This is the body of an insulating cover that line workers push over a live fuse cutout. It must grip the insulator by itself. Datum: mid-length, in the mouth plane; x along, y across, z toward the closed spine.

- Insulator: sheds 90 to 120 mm across, back at z = 112.
- Live ends: within x = ±280, up to z = 362; leads leave at both ends.
- Locking pin: along y at x = 0, z = 100. Its 28 mm cones pass both walls; its 31.5 mm barbs must catch.
- Two handling feet, 70 × 46 mm: flat seats at y = ±29, centred at x = 48, z = 258, long side turned 40° toward the mouth; four M4 screws each, on 56 × 32 mm.
- Loads: 100 N on a handle; 200 N from the pin, nearly all of it at one hole if the cover is pulled off centre.
- Proof test 24 kV; 2.2 kg at most; outdoors, −25 °C.
- 2,000 a year. The shop cannot bend or heat-set finished parts.

Gripping 90 to 120 mm without a spring means walls that lean together and flex. Here the middle panels stand 52 mm apart inside, and flared lips lead the insulator in. Leaning walls would lock on a vacuum-forming tool and cannot be set afterwards, so the shell is rotationally moulded shut in HDPE and its ends and mouth are routed off.

The wall is 3 mm. Where it runs 20% thin, 2.4 mm × 11.8 kV/mm gives 28 kV against the 24 kV test; 2.5 mm would give 23.6 kV. The two pockets in the spine are rounded for this: their floors meet their sides at a radius of 3 mm, about the least that rotational moulding needs there. At 0.5 mm the wall could run more than 20% thin in the corner.

Only the middle is sunk, so the end chambers stay up to 146 mm wide round the live ends. The 650 mm length leaves 45 mm beyond each of them. A bead and lip stiffen all free edges, and beads border the panels.

The pin holes are 29 mm: 1 mm over the cones and 2.5 mm under the barbs. Eight 4.5 mm holes take the handles' screws.

The model, in build123d:

```python
"""Shell."""

from math import radians, sin, tan
from build123d import *

LENGTH, CORNER_R = 650, 50
WALL = 3  # where it runs 20% thin it bears 28 kV at 11.8 kV a mm, for a proof test of 24
SPINE_Y, SPINE_Z, SHOULDER_R = 82, 414, 46
THROAT_Y, THROAT_Z, THROAT_R = 37, 56, 40  # where the leaning walls turn outward
SKIRT_ANGLE, SKIRT_TOP, WALL_FOOT = 10, 130, 35
SCRAP = 15  # trimmed off beyond the lips
LIP_W, LIP_H, BEAD_W, BEAD_H = 18, 14, 20, 6
BAND_X, BAND_RAMP, BAND_H = 123, 5, 4  # the beads beside the panels
SADDLE_Z, KINK_X, SADDLE_X, KINK_R = 395, 28, 112, 10  # a flat middle, from which straight ridges rise to the bands
PANEL_Y, PANEL_X, PANEL_FLARE, PANEL_EDGE, PANEL_R = 29, 90, 12, 115, 10
SWELL_SLANT, SWELL_ANGLE, SWELL_R = 35, 12, 60
POCKET_FROM, POCKET_L, POCKET_APEX, POCKET_Y = 24, 79, 125, 24
POCKET_FALL, POCKET_SLOPE, POCKET_END_SLOPE, POCKET_R, BRINK_R = 7, 48, 80, 3, 2  # a sharper POCKET_R would thin the moulded wall
RIB_Y, RIB_RADII, RIB_FROM, RIB_TO = 25.5, (6, 11), 141, 383.5
BLEND, BAND_BLEND, SADDLE_BLEND, PANEL_BLEND, ROOT_BLEND = 5, 6, 10, 6, 3
PIN_Z = 100
PIN_HOLE = 29  # passes the cones and catches the barbs
ADAPTER_X, ADAPTER_Z, ADAPTER_SLANT = 48, 258, 40
SCREW_GRID = (56, 32)
SCREW_HOLE = 4.5
UP = (Align.CENTER, Align.CENTER, Align.MIN)
ADAPTER_PLACES = [Pos(ADAPTER_X, side * PANEL_Y, ADAPTER_Z) * Rot(0, ADAPTER_SLANT, 0) * Rot(-90 * side, 0, 0) for side in (-1, 1)]
SCREW_PLACES = [[place * hole for hole in GridLocations(*SCREW_GRID, 2, 2)] for place in ADAPTER_PLACES]


def wall_y(z):
    return THROAT_Y + (SPINE_Y - THROAT_Y) * (z - THROAT_Z) / (SPINE_Z - THROAT_Z)


def skirt_y(z):
    return THROAT_Y + (THROAT_Z - z) * tan(radians(SKIRT_ANGLE))


def mirrored(*half):
    """A symmetric outline from its right half."""
    return [*half, *[(-u, v) for u, v in reversed(half) if u]]


def creases(part):
    """The edges still to be blended: sharp, and not in the scrap."""
    sides = {}
    for face in part.faces():
        for edge in face.edges():
            sides.setdefault(edge, []).append(face.normal_at(edge @ 0.5))
    sharp = {edge: edge @ 0.5 for edge, normals in sides.items() if normals[0].get_angle(normals[-1]) > 1}
    return [edge for edge, at in sharp.items() if abs(at.X) < LENGTH / 2 and at.Z > 0 and abs(at.Z - WALL_FOOT) > 0.01]


def section(x, rise):
    """The leaning walls and the spine."""
    with BuildSketch(Plane.YZ.offset(x)) as outline:
        Polygon(*mirrored((wall_y(0), 0), (SPINE_Y, SPINE_Z)), align=None)
        fillet(outline.vertices().group_by(Axis.Y)[-1], SHOULDER_R)
        if rise:
            offset(amount=rise, kind=Kind.INTERSECTION)
        split(bisect_by=Plane.ZX.offset(WALL_FOOT))
    return outline.sketch


def panel(inset):
    """A sunk middle panel; from the kink its floor leans out toward each upper corner and gives the spine a waist."""
    clear = 2 * SPINE_Y
    with BuildPart() as recess:
        for z in range(22, SPINE_Z + LIP_H, 50):
            root, edge = Vector(PANEL_X + PANEL_FLARE * z / SPINE_Z, PANEL_Y), Vector(PANEL_EDGE, wall_y(z) + BAND_H)
            shift = (edge - root).normalized().rotate(Axis.Z, -90) * inset
            low, high = [root + shift + (edge - root) * k for k in (-0.6, 1.8)]
            with BuildSketch(Plane.XY.offset(z)):
                Polygon((0, low.Y), low, high, (high.X, clear), (0, clear), align=None)
        loft()
        with BuildSketch(Plane(Pos(KINK_X, PANEL_Y - inset, SADDLE_Z - PANEL_BLEND) * Rot(0, -SWELL_SLANT, 0))) as swell:
            Polygon((-SPINE_Z, 0), (0, 0), (SPINE_Z, SPINE_Z * tan(radians(SWELL_ANGLE))), (SPINE_Z, clear), (-SPINE_Z, clear), align=None)
            fillet(swell.vertices().sort_by_distance((0, 0))[0], SWELL_R)
        extrude(amount=LENGTH, both=True, mode=Mode.INTERSECT)
        fillet(recess.edges().sort_by_distance((PANEL_X, PANEL_Y, SPINE_Z / 2))[0], PANEL_R + inset)
        mirror(about=Plane.YZ)
    return recess.part


def pockets(inset):
    """A three-cornered pocket at each end of the saddle; its floor narrows and falls away from the flat middle."""
    floor, height = Plane(Pos(POCKET_FROM, 0, SADDLE_Z) * Rot(0, POCKET_FALL, 0)).offset(-inset), 40
    with BuildPart() as hollow:
        with BuildSketch(floor):
            Polygon((-POCKET_APEX, -2 * POCKET_Y), (POCKET_APEX, 0), (-POCKET_APEX, 2 * POCKET_Y), align=None)
            if inset:
                offset(amount=inset * tan(radians(POCKET_SLOPE / 2)), kind=Kind.INTERSECTION)
        extrude(amount=height, taper=POCKET_SLOPE - 90)
        with BuildSketch(floor):
            Rectangle(2 * (POCKET_L + inset * tan(radians(POCKET_END_SLOPE / 2))), 4 * SPINE_Y)
        extrude(amount=height, taper=POCKET_END_SLOPE - 90, mode=Mode.INTERSECT)
        fillet(hollow.edges() - hollow.faces().sort_by(floor.location.z_axis)[-1].edges(), POCKET_R + max(inset, 0))
        split(bisect_by=Plane.YZ)
        mirror(about=Plane.YZ)
    return hollow.part


def free_edge():
    """A quarter of the way round, from the middle of the mouth to the spine."""
    sill = -LIP_H * sin(radians(SKIRT_ANGLE))
    side = [(skirt_y(sill), sill), (THROAT_Y, THROAT_Z), (SPINE_Y, SPINE_Z)]
    with BuildLine() as path:
        FilletPolyline((0, *side[0]), *[(LENGTH / 2, y, z) for y, z in side], (LENGTH / 2, 0, SPINE_Z), radius=(CORNER_R, THROAT_R, SHOULDER_R))
    return path.wire()


def border(inset):
    """Bead and flared lip, swept round all free edges."""
    with BuildPart() as rim:
        with BuildSketch(Plane.XZ.shift_origin((LENGTH / 2, 0, SPINE_Z))) as profile:
            root = [(-LIP_W - BEAD_W - BEAD_H, -8), (SCRAP - WALL, -8)]
            lip = [(BLEND, LIP_H), (-WALL, LIP_H), (-LIP_W, 0)]
            bead = [(-LIP_W - BEAD_H, BEAD_H), (-LIP_W - BEAD_W + BLEND, BEAD_H)]
            Polygon(*root, *lip, *bead, align=None)
            fillet(profile.vertices().filter_by_position(Axis.Y, 0, LIP_H), BLEND)
            if inset:
                offset(amount=-inset)
        sweep(path=free_edge())
        mirror(about=Plane.YZ)
        mirror(about=Plane.XZ)
    return rim.part


def rib(inset):
    """The panel's rib grows from a slim foot above the pin to a full, round head at the saddle."""
    foot, head = [radius - inset for radius in RIB_RADII]
    with BuildPart() as bar:
        with Locations((0, RIB_Y, RIB_FROM - foot)):
            Cone(foot, head, foot + RIB_TO - RIB_FROM + head, rotation=(0, 0, -90), align=UP)
        for end, radius in ((0, foot), (-1, head)):
            fillet(bar.edges().sort_by(Axis.Z)[end], radius - 1)
    return bar.part


def hood(inset=0):
    """The untrimmed shell as a solid, up to its outer face or an inset from it."""
    with BuildPart() as form:
        rows = mirrored((-LENGTH / 2 - SCRAP, 0), (-BAND_X - BAND_RAMP + inset / 3, 0), (-BAND_X + inset / 3, BAND_H))
        loft([section(x, rise - inset) for x, rise in rows], ruled=True)
        fillet(creases(form.part), BAND_BLEND)
        with BuildSketch(Plane.XZ) as saddle:
            with Locations((0, -inset)):
                Polygon(*mirrored((KINK_X, SADDLE_Z), (2 * SADDLE_X - KINK_X, 2 * (SPINE_Z + BAND_H) - SADDLE_Z)), align=None)
            fillet(saddle.vertices().group_by(Axis.Y)[0], KINK_R)
        extrude(amount=2 * SPINE_Y, both=True, mode=Mode.SUBTRACT)
        fillet(creases(form.part), SADDLE_BLEND - inset)
        with PolarLocations(0, 2):
            add(panel(inset), mode=Mode.SUBTRACT)
        fillet(creases(form.part), PANEL_BLEND - inset)
        with BuildSketch(Plane.YZ):
            Polygon(*mirrored((skirt_y(-SCRAP) - inset, -SCRAP), (skirt_y(SKIRT_TOP) - inset, SKIRT_TOP)), align=None)
        extrude(amount=LENGTH / 2 + SCRAP, both=True)
        fillet(creases(form.part), BLEND)
        with PolarLocations(0, 2):
            add(rib(inset))
        fillet(creases(form.part), ROOT_BLEND + inset)
        add(border(inset))
        fillet(creases(form.part), ROOT_BLEND + inset)
        add(pockets(inset), mode=Mode.SUBTRACT)
        if not inset:
            fillet(creases(form.part), BRINK_R)
    return form.part


with BuildPart() as shell:
    add(hood())
    with BuildSketch(Plane.XZ):
        RectangleRounded(LENGTH, 2 * SPINE_Z, CORNER_R, align=(Align.CENTER, Align.MIN))
    extrude(amount=2 * SPINE_Y, both=True, mode=Mode.INTERSECT)
    add(hood(WALL), mode=Mode.SUBTRACT)
    with BuildSketch(Plane.XZ):
        with Locations((0, PIN_Z)):
            Circle(PIN_HOLE / 2)
    extrude(amount=SPINE_Y, both=True, mode=Mode.SUBTRACT)
    with Locations(*SCREW_PLACES[0], *SCREW_PLACES[1]):
        Hole(SCREW_HOLE / 2, 2 * WALL)

result = shell.part
```
